The body of a tilting concrete nozzle holds its drive and ties its two ends together. Heights count down from the tilt axis. Bulkheads of 175.8 × 135.6 × 20 mm, with M6 threads at ±35 mm in their short sides, close it at 28 and 320 mm. A mounting flange bears on its back, 75 mm behind the nozzle's axis, with 9 mm holes at ±55 mm, at 140, 205 and 270 mm. A 170 × 130 mm drive deck slides in from below. The motor inside, 60 mm square, from 58 to 168 mm and centred 54 mm to the right of the nozzle's axis, must be reachable from the front, behind a 140 × 250 mm cover centred at 173 mm with holes at ±60 and ±112. A 10 mm grease nipple leaves the left side at 257 mm. A plugged nozzle pulls the ends apart with 4.2 kN. Splashing concrete; six a year.

A hollow section gives all four walls at once, already square. I saw 190 × 150 × 8 aluminium to 292; it keeps the tilting mass low, and its 174 × 134 inside passes the deck with 2 mm to spare on every side. Its half depth of 75 puts the back wall on the flange.

Extruded insides aren't accurate, so both mouths are milled to 176 × 136, 20 deep, to locate the bulkheads. Four 6.6 mm holes at each end take their screws, which share the 4.2 kN at about 1.05 kN each.

The 8 mm walls hold threads directly: six M8 at the back and four M5 for the cover.

The front window is 100 × 170 and runs from 50 to 220 mm below the tilt axis, past the whole height of the motor. Sideways it ends at 50 mm and the motor stands from 24 to 84, so it bares only 26 of the motor's 60 mm. Fingers reach the rest of its front through the 37 mm between motor and wall, but for its screws the deck must come out below. The cover laps it by 20 mm at the sides but by only 2 at the top, so splash there is to be tested. An 11 mm hole passes the nipple.

CAD program (FreeCAD, mm):

```python
"""Tool body. Its z points up from the middle of its length, 174 mm below the tilt axis, and its front faces -y."""

import FreeCAD as App
import Part
from FreeCAD import Vector

X, Y, Z = Vector(1, 0, 0), Vector(0, 1, 0), Vector(0, 0, 1)


def both(a):
    return (-a, a)


def grid(xs, ys):
    return [(x, y) for x in xs for y in ys]


def corners(x, y):
    return grid(both(x), both(y))


def shifted(points, x, y):
    return [(u + x, v + y) for u, v in points]


CLEAR = {3: 3.4, 4: 4.5, 5: 5.5, 6: 6.6, 8: 9, 10: 11, 12: 13.5, 16: 17.5, 20: 22, 24: 26}  # ISO 273 medium


class TOOL:
    w, h, wall, r, length, top = 190, 150, 8, 14, 292, -28


class TOOL_MOUTH:  # milled in both ends of the body
    w, h, r = 176, 136, 7


TOOL_FOOT = TOOL.top - TOOL.length


class TOOL_FLANGE:
    screws = grid(both(55), (-140, -205, -270))


class TOOL_WINDOW:
    w, h, r, z = 100, 170, 12, -135


class TOOL_COVER:
    z = -173
    screws = corners(60, 112)


class PLUG_PLATE:
    t = 20
    screws = both(35)


class DECK:
    z = -245


class FEED_PIPE:
    outer = [(70, 20), (42, 226)]


class SEAL:
    t = 5


class LANTERN:
    t = 6


class NIPPLE:
    d = 10


def drill(face, points, d, depth):
    """Cylinders that go down from face at the points."""
    return [
        Part.makeCylinder(d / 2, depth, Vector(x, y, -depth)).transformed(face.toMatrix())
        for x, y in points
    ]


def oblong(w, h, r, depth, y=0):
    """A block with round upright edges, its top at z = 0."""
    block = Part.makeBox(w, h, depth, Vector(-w / 2, y - h / 2, -depth))
    upright = [e for e in block.Edges if e.BoundBox.ZLength > depth / 2]
    return block.makeFillet(r, upright)


def wall(s, side):
    """The outer face of a box section toward side; its y runs along the section from its middle."""
    reach = side * (s.w / 2 if side.x else s.h / 2)
    return App.Placement(reach, App.Rotation(Z.cross(side), Z, side, "ZXY"))


def box_section(s, *holes):
    """A hollow section along z, centred; holes are (side, points, diameter), through that wall."""
    outside = oblong(s.w, s.h, s.r, s.length)
    inside = oblong(s.w - 2 * s.wall, s.h - 2 * s.wall, s.r - s.wall, s.length)
    piece = outside.cut(inside).translated(Vector(0, 0, s.length / 2))
    for side, points, d in holes:
        piece = piece.cut(drill(wall(s, side), points, d, s.wall))
    return piece


TOOL_MIDDLE = TOOL.top - TOOL.length / 2
PLATE_LEVELS = (TOOL_FOOT + PLUG_PLATE.t / 2, TOOL.top - PLUG_PLATE.t / 2)
BELL_T = FEED_PIPE.outer[0][1]
GREASE_PORT = SEAL.t + LANTERN.t / 2

sides = shifted(grid(PLUG_PLATE.screws, PLATE_LEVELS), 0, -TOOL_MIDDLE)
body = box_section(
    TOOL,
    (X, sides, CLEAR[6]),
    (-X, sides, CLEAR[6]),
    (Y, shifted(TOOL_FLANGE.screws, 0, -TOOL_MIDDLE), 8),
    (-Y, shifted(TOOL_COVER.screws, 0, TOOL_COVER.z - TOOL_MIDDLE), 5),
    (-X, [(0, DECK.z - BELL_T + GREASE_PORT - TOOL_MIDDLE)], NIPPLE.d + 1),
)
window = oblong(TOOL_WINDOW.w, TOOL_WINDOW.h, TOOL_WINDOW.r, TOOL.wall, y=TOOL_WINDOW.z - TOOL_MIDDLE)
body = body.cut(window.transformed(wall(TOOL, -Y).toMatrix()))
mouth = oblong(TOOL_MOUTH.w, TOOL_MOUTH.h, TOOL_MOUTH.r, PLUG_PLATE.t)
for top in (TOOL.length / 2, -TOOL.length / 2 + PLUG_PLATE.t):
    body = body.cut(mouth.translated(Vector(0, 0, top)))

result = body.removeSplitter()
Part.show(result)
```
